The base of a six-legged positioning platform stands on an optical table and carries six ball joints. Datum: centre of the underside, z up. 60 a year.

- Ball centres at (±96.5, −74, 23) mm, repeated at 120° and 240°. Each joint's axis leans 27° toward x = 0.
- Joint: flange 28 mm across, 6 mm below the ball's centre; pilot 7.99 mm, 2.5 long; three M3 screws on 11 mm radius.
- Spring anchors: M4, upright, seated at (±79.2, −102.9, 17.5), repeated likewise.
- Table: M6, three on a 280 mm circle and six on 200; M6 on 200 × 100 or 1/4 inch on 203.2 × 101.6; two 5 mm dowels 230 apart.
- Cable clamp on top, 30° from x: M3 at 90 and 106 mm out, 30 to each side.
- Twelve 3 mm cables hang in the middle, down to z = 10.
- Earth terminal: M4, screwed on from below, seated on bare metal at (59.2, 29.5, 8). Its 3.2 mm lead hangs among the cables.
- Up to 70 N a leg. Under 2.5 kg, inside a 330 mm circle, dry indoor air.

The joints' places and the mass limit shape this plate. In steel it would weigh nearly three times as much, so it is 6061 aluminium, 25 mm thick and anodised. It is milled from plate: underside first, then outline and top, then tilted once for each joint and once for the M5 holes in each flat.

Each joint gets a 36 mm pocket round its 28 mm flange. An 8 mm H7 bore, 3.2 mm deep, takes the 2.5 mm pilot, so the flange seats on the floor before the pilot bottoms.

The corners lie on a 300 mm circle, which leaves 10 mm outside the outer bolts' centres. Three flats, 112.5 mm from the centre, remove metal between them. The six-sided opening saves more and lets the cables hang; its upper edge is bevelled.

The underside is relieved by 1 mm between the corners, so the base stands on three pads and can't rock. Short slots span the metric and inch bolt places. Their recesses, with floors at 12 mm, sink the screw heads below the top face.

The model, in CadQuery:

```python
"""Base."""

import math
import cadquery as cq

MID_HEIGHT, LIFT = 209, 3
PLATE_T = 25
STRUT_Y = 74  # each pair of struts stands in a plane parallel to a flat of the base
LOW_BALL_X, LOW_BALL_Z, UP_BALL_X = 96.5, 23, 13.5
SEAT_LEAN = 27
MACHINE_X = 30  # the controller's X axis points to the cable exit
FLATS, CORNERS = (30, 150, 270), (90, 210, 330)
STRUTS = [(turn, hand) for turn in (0, 120, 240) for hand in (1, -1)]
PLATFORM_Z = MID_HEIGHT + LIFT - PLATE_T
PITCH = {1.6: 0.35, 2: 0.4, 3: 0.5, 4: 0.7, 5: 0.8, 6: 1.0}
CLEAR = {1.6: 1.8, 2: 2.4, 3: 3.4, 4: 4.5, 6: 6.6}
SINK = 0.6  # a countersink is this much wider than its hole
BASE_R, BASE_FLAT, BEVEL, RIM_EDGE = 150, 112.5, 10, 0.6
OPENING_FLAT, OPENING_CORNER, OPENING_R = 61, 80, 15
RELIEF_W, RELIEF_H = 75, 1  # the base stands on three pads
EARTH_BAY_W, EARTH_BAY_H, EARTH_BASE = 40, 8, (66, -4)  # the earth terminal hangs under the beam that carries the cable clamp; its seat is masked from anodising
BOLT_FLOOR, BOLT_RECESS_D, BOLT_CIRCLE_R, CORNER_BOLT_R = 12, 18, 100, 140
GRID_METRIC, GRID_INCH = (100, 50), (101.6, 50.8)
VEE_R, VEE_ANGLE = 7, 30
LEDGE_Z, LEDGE_OUT, LEDGE_SIDE, LEDGE_R = 17.5, 112, 42, 6.5
LOW_ANCHOR = (120, 49.5)  # outward and sideways at a corner
SIDE_HOLE_X, SIDE_HOLE_Z, SIDE_SINK_D, BEAM_HOLE_R, BEAM_HOLE_SIDE = 72.5, 12.5, 6, 90, 30
SIDE_HOLE_DEPTH, BEAM_HOLE_DEPTH = 7, 7
BASE_PIN_R, PIN_D, PIN_DEPTH = 115, 5, 10  # dowel holes 5 H7 in the underside
LOW_POCKET_D = 36
EARTH_DEPTH = 7
JOINT_FLOOR = -6
PILOT_D = 8
PILOT_DEPTH = 3.2
JOINT_SCREW_R = 11
JOINT_THREAD = 5.8
JOINT_SCREW_ANGLES = (90, 210, 330)
ANCHOR_THREAD = 4
ANCHOR_DEPTH = 7
CLAMP_SCREW_R = 106


def on_strut(point, strut):
    """A point or direction of strut 1, carried over to another strut."""
    turn, hand = strut
    return cq.Vector(*polar(point[0] * hand, turn, point[1]), point[2])


def polar(r, angle, side=0.0):
    """The point r out along angle, and side to the left of that line."""
    c, s = math.cos(math.radians(angle)), math.sin(math.radians(angle))
    return r * c - side * s, r * s + side * c


def machine(x, y):
    """A point given in the controller's X and Y."""
    return polar(x, MACHINE_X, y)


def square_to(direction, axis):
    return (direction - axis * direction.dot(axis)).normalized()


def low_ball(strut):
    return on_strut((-LOW_BALL_X, -STRUT_Y, LOW_BALL_Z), strut)


def up_ball(strut, z=PLATFORM_Z):
    return on_strut((-UP_BALL_X, -STRUT_Y, z), strut)


def strut_plane(strut):
    """z along the strut; x points out over the strut's corner."""
    axis = (up_ball(strut) - low_ball(strut)).normalized()
    return cq.Plane(low_ball(strut), square_to(on_strut((*polar(1, CORNERS[1]), 0), strut), axis), axis)


def seat_axis(strut):
    return on_strut((math.sin(math.radians(SEAT_LEAN)), 0, math.cos(math.radians(SEAT_LEAN))), strut)


def low_joint(strut):
    """z toward the strut, y away from the neighbouring joint."""
    axis = seat_axis(strut)
    return cq.Plane(low_ball(strut), square_to(strut_plane(strut).xDir * strut[1], axis), axis)


def low_anchor(strut):
    return on_strut((*polar(LOW_ANCHOR[0], CORNERS[1], LOW_ANCHOR[1]), LEDGE_Z), strut)


JOINT_SCREWS = [polar(JOINT_SCREW_R, a) for a in JOINT_SCREW_ANGLES]
BEAM_HOLES = [polar(BEAM_HOLE_R, a, way * BEAM_HOLE_SIDE) for a in FLATS for way in (1, -1)]
CLAMP_SCREWS = [(r, way * BEAM_HOLE_SIDE) for r in (BEAM_HOLE_R, CLAMP_SCREW_R) for way in (1, -1)]
CORNER_BOLTS = [polar(CORNER_BOLT_R, a) for a in CORNERS]
QUADRANTS = [(1, 1), (-1, 1), (-1, -1), (1, -1)]
INNER_BOLTS = [machine(i * polar(BOLT_CIRCLE_R, 30)[0], j * GRID_METRIC[1]) for i, j in QUADRANTS]
GRID_SLOTS = [tuple(machine(i * x, j * y) for x, y in (GRID_METRIC, GRID_INCH)) for i, j in QUADRANTS]
AXIS_SLOTS = [tuple(machine(0, way * y) for y in (BOLT_CIRCLE_R, GRID_INCH[0])) for way in (1, -1)]
BOLT_RECESSES = [(bolt, middle) for bolt, middle in zip(INNER_BOLTS, [((a[0] + b[0]) / 2, (a[1] + b[1]) / 2) for a, b in GRID_SLOTS])] + AXIS_SLOTS
BASE_PINS = [machine(0, way * BASE_PIN_R) for way in (1, -1)]


def turned(shape, angle):
    """The shape turned about the middle of the base."""
    return shape.rotate((0, 0, 0), (0, 0, 1), angle)


def outline(points):
    """A closed outline through points; a third number is the radius of an arc to that point, positive clockwise."""
    work = cq.Workplane("XY").moveTo(*points[0])
    for p in points[1:]:
        work = work.radiusArc(p[:2], p[2]) if len(p) > 2 else work.lineTo(*p)
    return work.close()


def slots(ends, d):
    """Slots of width d, each from one centre to another."""
    work = cq.Workplane("XY")
    for a, b in ends:
        angle = math.degrees(math.atan2(b[1] - a[1], b[0] - a[0]))
        work = work.moveTo((a[0] + b[0]) / 2, (a[1] + b[1]) / 2).slot2D(math.dist(a, b) + d, d, angle)
    return work


def tap_drill(d):
    return round(d - PITCH[d], 2)


def drill_depth(d, thread):
    return thread + 2 * PITCH[d]


def bored(steps, sink=0.0):
    """A hole down from the origin, in steps of (diameter, depth); its 90 degree countersink is wider by sink."""
    points = [(0, 0)]
    if sink:
        points.append(((steps[0][0] + sink) / 2, 0))
    top = -sink / 2
    for d, depth in steps:
        points += [(d / 2, top), (d / 2, -depth)]
        top = -depth
    points.append((0, top))
    return cq.Workplane("XZ").polyline(points).close().revolve(360, (0, 0), (0, 1))


def tapped(d, depth, sink=0.0):
    """A blind tapped hole, down from the origin."""
    return bored([(d, depth), (tap_drill(d), drill_depth(d, depth))], sink)


def sunk(profile, floor):
    """A recess in the base from that floor up, with its rim chamfered."""
    return (
        profile.extrude(PLATE_T - RIM_EDGE - floor)
        .faces(">Z").wires().toPending()
        .extrude(RIM_EDGE, taper=-45)
        .translate((0, 0, floor))
    )


def triangle(flat, corner):
    """A three-sided block as thick as the base, with its flats that far out and a corner at that angle."""
    return turned(cq.Workplane("XY").polygon(3, 4 * flat).extrude(PLATE_T), corner)


def opening():
    """The six-sided opening of the base, with round corners."""
    return (
        triangle(OPENING_FLAT, CORNERS[0])
        .intersect(triangle(OPENING_CORNER, FLATS[0]))
        .edges("|Z").fillet(OPENING_R)
    )


def vee_points(reach=20):
    """The notch round a corner bolt, along +x."""
    side = polar(VEE_R, 90 + VEE_ANGLE)
    far = polar(reach, VEE_ANGLE, VEE_R)
    return [(CORNER_BOLT_R + far[0], far[1]), (CORNER_BOLT_R + side[0], side[1]), (CORNER_BOLT_R + side[0], -side[1], -VEE_R), (CORNER_BOLT_R + far[0], -far[1])]


def ledge_points(way, reach=45):
    """The ledge for a spring anchor, at a corner along +x."""
    return [(LEDGE_OUT + reach, way * LEDGE_SIDE), (LEDGE_OUT + LEDGE_R, way * LEDGE_SIDE), (LEDGE_OUT, way * (LEDGE_SIDE + LEDGE_R), way * LEDGE_R), (LEDGE_OUT, way * (LEDGE_SIDE + reach))]


def joint_pocket(d):
    """The pocket, pilot bore and three tapped holes of one joint, about its ball's centre."""
    pocket = cq.Workplane("XY").circle(d / 2).extrude(d).union(bored([(PILOT_D, PILOT_DEPTH)], SINK))
    for x, y in JOINT_SCREWS:
        pocket = pocket.union(tapped(3, JOINT_THREAD).translate((x, y, 0)))
    return pocket.translate((0, 0, JOINT_FLOOR))


# the plate and its opening
base = (
    cq.Workplane("XY").circle(BASE_R).extrude(PLATE_T)
    .faces(">Z").edges().chamfer(BEVEL)
    .intersect(triangle(BASE_FLAT, CORNERS[0]).faces(">Z").edges().chamfer(RIM_EDGE))
    .cut(opening())
    .faces(">Z").edges().filter(lambda e: e.Center().Length < BASE_FLAT - BEVEL).chamfer(BEVEL)
)

# the underside
base = base.cut(
    cq.Workplane("XY").polarArray(BASE_FLAT - RELIEF_W / 2, FLATS[0], 360, 3)
    .box(RELIEF_W, RELIEF_W, RELIEF_H, centered=(True, True, False))
)
base = base.cut(
    cq.Workplane("XY").polarArray(BASE_FLAT - RELIEF_W / 2, MACHINE_X, 360, 1)
    .box(RELIEF_W, EARTH_BAY_W, EARTH_BAY_H, centered=(True, True, False))
)

# notches and ledges at the corners
corner_recesses = [sunk(outline(vee_points()), BOLT_FLOOR)]
corner_recesses += [sunk(outline(ledge_points(way)), LEDGE_Z) for way in (1, -1)]
for a in CORNERS:
    for recess in corner_recesses:
        base = base.cut(turned(recess, a))

# bolt recesses and bolt holes
base = base.cut(sunk(slots(BOLT_RECESSES, BOLT_RECESS_D), BOLT_FLOOR))
base = base.cut(
    slots(GRID_SLOTS + AXIS_SLOTS, CLEAR[6])
    .pushPoints(INNER_BOLTS + CORNER_BOLTS).circle(CLEAR[6] / 2)
    .extrude(PLATE_T)
)

# joints, spring anchors and side holes
pocket = joint_pocket(LOW_POCKET_D).val()
anchor_hole = tapped(ANCHOR_THREAD, ANCHOR_DEPTH)
side_hole = tapped(5, SIDE_HOLE_DEPTH, SIDE_SINK_D - 5).val()
for s in STRUTS:
    side = cq.Plane(on_strut((-SIDE_HOLE_X, -BASE_FLAT, SIDE_HOLE_Z), s), cq.Vector(0, 0, 1), on_strut((0, -1, 0), s))
    base = base.cut(cq.Workplane(obj=pocket.moved(low_joint(s).location)))
    base = base.cut(anchor_hole.translate(low_anchor(s)))
    base = base.cut(cq.Workplane(obj=side_hole.moved(side.location)))

# beam and cable clamp screws
beam_hole = tapped(3, BEAM_HOLE_DEPTH, SINK)
for x, y in BEAM_HOLES + [machine(*p) for p in CLAMP_SCREWS[2:]]:
    base = base.cut(beam_hole.translate((x, y, PLATE_T)))

# dowel holes and earth terminal, from below
pin_hole = bored([(PIN_D, PIN_DEPTH), (PIN_D - 0.2, PIN_DEPTH + 0.6)]).rotate((0, 0, 0), (1, 0, 0), 180)
for x, y in BASE_PINS:
    base = base.cut(pin_hole.translate((x, y, 0)))
earth_hole = tapped(4, EARTH_DEPTH).rotate((0, 0, 0), (1, 0, 0), 180)
base = base.cut(earth_hole.translate((*machine(*EARTH_BASE), EARTH_BAY_H)))

result = base
```
